Each of three linear axes in a desktop robot finds its zero when something on the moving plate interrupts a slotted optical sensor. Design that something, one piece for all three axes; 600 a year.

Measure from the slot's centre plane and the moving plate's mounting face.
- The plate's edge lies 1.6 mm from the slot's centre, with M3 threads at 8 and 16 mm.
- The sensor's base is 19 mm below the mounting face on two axes and 20 mm on the third.
- The sensor is 9.5 mm high; its slot is 5 mm wide and starts 2.5 mm above the base.
- The sensor must switch 5 mm before the axis meets its end buffer, and stay dark while the buffer gives.
- Indoor use, no load beyond its own weight.

A thin opaque blade on a screwed foot does the job, so this is 1.2 mm galvanised sheet, cut by laser and bent once. The zinc is already on the sheet, and no coating follows.

The blade hangs 15 mm below the mounting face. On the 19 mm axes it dips 5.5 mm into the sensor and clears the slot's floor by 1.5; on the 20 mm axis it dips 4.5. In the 5 mm slot it has 1.9 mm on each side.

It is 12 mm wide along the travel. After the 5 mm to the buffer another 7 mm remain, so the beam stays covered while the rubber gives.

The bend's inside radius is 1 mm and ends where the plate's edge begins, so the foot lies flat. Two 3.4 mm holes take the M3 screws, and the second keeps the blade from turning into the sensor.

CAD program (build123d, mm):

```python
"""Home flag. The foot lies on z = 0; the blade hangs beside the plate's edge and passes through the sensor's slot."""

from build123d import *

def both(half, middle=0):
    return middle - half, middle + half


CLEARANCE = {3: 3.4, 4: 4.5, 5: 5.5, 6: 6.6, 8: 9}
COVER_T = 1.2
FLAG_W = 12
FLAG_DROP = 15
FLAG_SCREWS = [(0, 8), (0, 16)]


def top(points, z):
    return [Pos(x, y, z) for x, y in points]


def folded(points, thickness, outer_radius=None):
    """The section of a bent sheet: its outer face runs through the points, with the metal on their left."""
    with BuildSketch() as section:
        with BuildLine():
            FilletPolyline(*points, radius=outer_radius or 2 * thickness)
            offset(amount=thickness, side=Side.LEFT)
        make_face()
    return section.sketch


def pad(sketch, plane, start, end, mode=Mode.ADD):
    extrude(plane.offset(start) * sketch, amount=end - start, dir=plane.z_dir, mode=mode)


def turned(*profile):
    """A solid of revolution from (diameter, z) corners."""
    with BuildPart() as solid:
        with BuildSketch(Plane.XZ):
            Polygon(*[(d / 2, z) for d, z in profile], align=None)
        revolve(axis=Axis.Z)
    return solid.part


def sink(places, *profile):
    tool = turned((0, 0), *profile, *([(0, profile[-1][1])] if profile[-1][0] else []))
    with Locations(*places):
        add(tool, mode=Mode.SUBTRACT)


def drilled(places, diameter, depth):
    sink(places, (diameter, 0), (diameter, -depth))


def clearance(places, size, depth):
    drilled(places, CLEARANCE[size], depth)


with BuildPart() as flag:
    pad(folded([(21, COVER_T), (-COVER_T / 2, COVER_T), (-COVER_T / 2, -FLAG_DROP)], COVER_T, COVER_T + 1), Plane.YZ, *both(FLAG_W / 2))
    clearance(top(FLAG_SCREWS, COVER_T), 3, COVER_T)

result = flag.part
```
